- Job: closes the front of a tracked mower's welded frame and carries its bumper. The frame becomes a closed ring once this piece is in, and airtight once its bolt sleeves are welded in after it.
- Datum: the middle of this piece's axis, which lies level across the machine.
- At 238.5 mm to each side the axis meets that of a corner member, 45 mm square outside, which runs outward and rearward at 45 degrees and meets the axis of a side rail 63 mm further out. Outer faces are flush.
- Two upright bumper arms are welded to the front face, 200 mm to each side.
- Load: up to 3.5 kN rearward through one arm, acting 37.5 mm below the axis.
- Outdoors, in rain and wet grass.
- 300 a year.

The corner members settle the outside: 45 mm square, 477 mm along the axis, with each end cut at 22.5 degrees so that the 45 degree turn is shared and the two cut faces match. The front face comes out longer than the rear.

What remains to choose is the wall. S355 box tube with 2.5 mm has a section modulus of 5,400 mm³. The arm stands 38.5 mm from the joint, but the corner member is itself held only at the side rail, 63 mm further out. With that lever of 101.5 mm, bending is at most 3,500 × 101.5 / 5,400 = 66 MPa. The twist of 3,500 × 37.5 = 131 N m adds about 15 MPa of shear. The wall is thus ample for strength.

It is sawn from stock length, with one further operation: a 5 mm hole in the middle of the underside. It lets hot air out while the last joints of the ring are welded, and facing down it does not collect rain.

The part in FreeCAD (millimetres):

```python
"""Front tube."""

from math import radians, tan

import FreeCAD as App
import Part
from FreeCAD import Vector

TUBE, TUBE_WALL, TUBE_R = 45, 2.5, 5
RAIL_OUT = 324
RAIL_X = RAIL_OUT - TUBE / 2
CORNER = 63
FRONT_HALF = RAIL_X - CORNER
KNEE_MITRE = 22.5
VENT = 5


def rounded_bar(size, r, start, length):
    bar = Part.makeBox(length, size, size, Vector(start, -size / 2, -size / 2))
    middle = start + length / 2
    long_edges = [e for e in bar.Edges if abs(e.CenterOfMass.x - middle) < 1e-3]
    return bar.makeFillet(r, long_edges)


def box_section(size, wall, r, start, length):
    outside = rounded_bar(size, r, start, length)
    inside = rounded_bar(size - 2 * wall, r - wall, start, length)
    return outside.cut(inside)


def mitre(x, angle, size):
    """A saw cut across a tube that lies along X."""
    run = size * tan(radians(angle))
    return Vector(x - run, -size, -size), Vector(x + run, size, -size)


FRONT_CUT = (-FRONT_HALF, KNEE_MITRE, FRONT_HALF, -KNEE_MITRE)


def sawn_tube(cut, size=TUBE, wall=TUBE_WALL, r=TUBE_R):
    start, start_mitre, end, end_mitre = cut
    tube = box_section(size, wall, r, start - size, end - start + 2 * size)
    a, b = mitre(start, start_mitre, size)
    d, c = mitre(end, end_mitre, size)
    between_cuts = Part.Face(Part.makePolygon([a, b, c, d, a])).extrude(Vector(0, 0, 2 * size))
    return tube.common(between_cuts)


tube = sawn_tube(FRONT_CUT)
tube = tube.cut(Part.makeCylinder(VENT / 2, TUBE, Vector(0, 0, -TUBE)))

result = tube
Part.show(result)
```
